Please design the palm-side handle of one-handed pruning shears, 200,000 a year. Datum, tool shut: pivot at the origin, X towards the hand, Z = 0 on the jaws' sliding face.

- Steel hook, Z 0 to 3.5: its tang ends at X = 49, between Y = 13 and 24. Two M4 × 10 screws enter from +Z through 4.5 mm holes at (29.7, 18.5) and (43.2, 18.5). The front one also clamps a 10.5 mm wide lock plate running towards the pivot.
- Return spring, 14 mm outside, 12 inside: axis X = 38, seat on Y = 6.1, facing −Y.
- Rubber stop on that axis: underside at Y = 3.1, stem 5 × 4 mm.
- Below Z = 0, clear the blade's heel (radius 20.2 about the pivot) and a 7 mm collar at (21.2, 13.2).

The palm pushes 200 N at X = 105, sometimes at 130. A soft grip is moulded on later and must not slide off. Expect rain and soil.

The shape joins a flat tang, a spring seat and a long lever, so I die-cast it in aluminium A380, parted on Z = 0 with 3° of draft, and paint it.

The tang's pocket opens to +Z and stands 0.15 mm off the steel. The screws have 0.25 mm around them, so the walls take the bending first. The tapped holes give the screws about 6.5 mm of thread.

The shank is 14 mm thick and about 9 mm deep at X = 67. Its rounded section has a modulus near 130 mm³: 200 × 38/130 = 58 MPa, or about 97 MPa with the hand at 130, against a yield near 160.

A tapered post, 3 mm high, locates the coil and carries the rubber stop. It lies on the parting, so it needs no slide. Its 4.5 mm hole grips the 5 mm stem and is 5.5 mm deep, which leaves the squeezed rubber room to lengthen. A slot in the far face thins the thick neck and keys the grip.

The model, in FreeCAD:

```python
"""Hook handle."""

import FreeCAD as App
import Part
from FreeCAD import Vector
from math import copysign, cos, radians, sin, tan

LOCK_ANGLE = 32
LOCK_SCREW = 35

SCREW_D = 4
HOOK_SCREW_PITCH = 13.5
FRONT_SCREW = (LOCK_SCREW * cos(radians(LOCK_ANGLE)), LOCK_SCREW * sin(radians(LOCK_ANGLE)))
HOOK_SCREWS = [FRONT_SCREW, (FRONT_SCREW[0] + HOOK_SCREW_PITCH, FRONT_SCREW[1])]
HOOK_TANG = [(9.5, -11.5, 25), (25, 13, 28), (49, 13, 5.4), (49, 24, 5.4)]
HANDLE_T, DRAFT = 14, 3
CROWN = [(0, 0), (0.3, 0.025), (0.6, 0.14), (0.85, 0.42), (1, 1)]  # the edge's section, in shares of the half thickness and of the edge's width
TAIL_X, TAIL_ROUND = 140, 3  # the two corners beyond TAIL_X draw back toward the faces, which rounds the end
BEDDING = 0.2  # the handles stand so much closer at the spring once the tangs have bedded in their pockets
SEAT_X, SEAT_Y = 38, 6 + BEDDING / 2  # the spring's seats
HOOK_HANDLE = ((21.5, SEAT_Y, 1.5, 0.7), (51, SEAT_Y, 100, 0.7), (67, 6.5, 40, 2), (108.5, 18.5, 100, 3), (141, 12.5, 5, 2.2), (146, 18.5, 2.5, 1.7),
               (111, 26, 95, 3), (58, 14, 13, 2.5), (49, 34.5, 2, 1), (25, 24.5, 2, 0.7), (25.5, 12, 8, 0.7))
POCKET_PLAY = 0.15  # at the floor, for a blanked tang in a cast pocket: it beds against the walls, which carry the cutting moment
HOOK_POCKET = [(*HOOK_TANG[0][:2], 1), *HOOK_TANG[1:], (33, 25.6, 1), (31, 32, 1), (9.5, 32, 1)]
HOOK_CORE = ((52.5, 14.5), (64, 11))
CORE_W, CORE_DEPTH, CORE_R, CORE_DRAFT = 3.4, 6.8, 0.8, 4
POST_D, POST_TOP_D, POST_ROOT = 11.8, 10.5, 1  # the spring's end turns fit the posts' roots
HOOK_POST_H = 3
POST_PEAK = 0.1
BUMPER_HOLE, BUMPER_HOLE_L, DRILL_POINT = 4.5, 5.5, 1.35  # the squeezed stem grows longer, and ends short of the floor


def outline(corners, z):
    """The closed line through corners (x, y, radius), at height z."""
    points = [Vector(c[0], c[1], z) for c in corners]
    arcs = []
    for k, p in enumerate(points):
        radius = corners[k][2]
        back = (points[k - 1] - p).normalize()
        ahead = (points[(k + 1) % len(points)] - p).normalize()
        half = back.getAngle(ahead) / 2
        start, end = p + back * (radius / tan(half)), p + ahead * (radius / tan(half))
        middle = p + (back + ahead).normalize() * (radius / sin(half) - radius)
        arcs.append((start, middle, end))
    edges = []
    for k, (start, middle, end) in enumerate(arcs):
        edges.append(Part.Arc(start, middle, end).toShape())
        edges.append(Part.LineSegment(end, arcs[(k + 1) % len(arcs)][0]).toShape())
    return Part.Wire(edges)


def inset(corners, depths):
    """The same corners, each moved inward by its depth."""
    points, moved = [Vector(c[0], c[1], 0) for c in corners], []
    for k, depth in enumerate(depths):
        u, v = (points[k] - points[k - 1]).normalize(), (points[(k + 1) % len(points)] - points[k]).normalize()
        w = u + v
        p = points[k] + Vector(-w.y, w.x, 0) * (depth / (1 + u.dot(v)))
        moved.append((p.x, p.y, corners[k][2] - depth * copysign(1, u.cross(v).z)))
    return moved


def drawn_back(corners, at_tail, distance):
    """The two corners of a handle's end, each moved back along its side."""
    first, moved = at_tail.index(True), list(corners)
    for k, neighbour in ((first, first - 1), (first + 1, first + 2)):
        p = Vector(corners[k][0], corners[k][1], 0)
        p = p + (Vector(corners[neighbour][0], corners[neighbour][1], 0) - p).normalize() * distance
        moved[k] = (p.x, p.y, corners[k][2])
    return moved


def handle_body(corners):
    """A handle with drafted, rounded sides, parted on Z = 0."""
    levels = []
    for rise, share in CROWN:
        z = rise * HANDLE_T / 2
        level = inset(corners, [c[3] * share + z * tan(radians(DRAFT)) for c in corners])
        levels.append(outline(drawn_back(level, [c[0] > TAIL_X for c in corners], TAIL_ROUND * share), z))
    half = Part.makeLoft(levels, True, False, False, 8)
    return half.fuse(half.mirror(Vector(0, 0, 0), Vector(0, 0, 1)))


def pocket(corners):
    """The drafted room for a tang, open toward +Z."""
    depth = HANDLE_T / 2 + 1
    levels = [outline(inset(corners, [-POCKET_PLAY - z * tan(radians(DRAFT))] * len(corners)), z) for z in (0, depth)]
    return Part.makeLoft(levels, True, True)


def slot(ends, radius, z):
    """The closed line at a radius around the line between two points, at height z."""
    a, b = [Vector(x, y, z) for x, y in ends]
    along = (b - a).normalize() * radius
    side = Vector(-along.y, along.x, 0)
    return Part.Wire([
        Part.LineSegment(a - side, b - side).toShape(),
        Part.Arc(b - side, b + along, b + side).toShape(),
        Part.LineSegment(b + side, a + side).toShape(),
        Part.Arc(a + side, a - along, a - side).toShape(),
    ])


def core(ends):
    """The drafted slot between two points of a handle's far face."""
    bottom, height = -HANDLE_T / 2 - 1, CORE_DEPTH + 1
    body = Part.makeLoft([
        slot(ends, CORE_W / 2, bottom),
        slot(ends, CORE_W / 2 - height * tan(radians(CORE_DRAFT)), bottom + height),
    ], True, True)
    top = max(body.Faces, key=lambda face: face.CenterOfMass.z)
    return body.makeFillet(CORE_R, top.Edges)


def turned(profile):
    """A round body on the axis of the spring's seat, from points (radius, height above the seat)."""
    points = [Vector(SEAT_X + r, SEAT_Y - h, 0) for r, h in profile]
    face = Part.Face(Part.makePolygon(points + points[:1]))
    return face.revolve(Vector(SEAT_X, SEAT_Y, 0), Vector(0, 1, 0), 360)


post = turned([
    (0, -POST_ROOT),
    (POST_D / 2, -POST_ROOT),
    (POST_TOP_D / 2, HOOK_POST_H - POST_PEAK),
    (BUMPER_HOLE / 2 + 0.2, HOOK_POST_H),
    (0, HOOK_POST_H),
])
bumper_hole = turned([
    (0, HOOK_POST_H),
    (BUMPER_HOLE / 2, HOOK_POST_H),
    (BUMPER_HOLE / 2, HOOK_POST_H - BUMPER_HOLE_L),
    (0, HOOK_POST_H - BUMPER_HOLE_L - DRILL_POINT),
])
screw_holes = [
    Part.makeCylinder(SCREW_D / 2, 2 * HANDLE_T, Vector(x, y, -HANDLE_T))  # tapped M4
    for x, y in HOOK_SCREWS
]

result = handle_body(HOOK_HANDLE).fuse(post)
for tool in (pocket(HOOK_POCKET), core(HOOK_CORE), *screw_holes, bumper_hole):
    result = result.cut(tool)
Part.show(result)
```
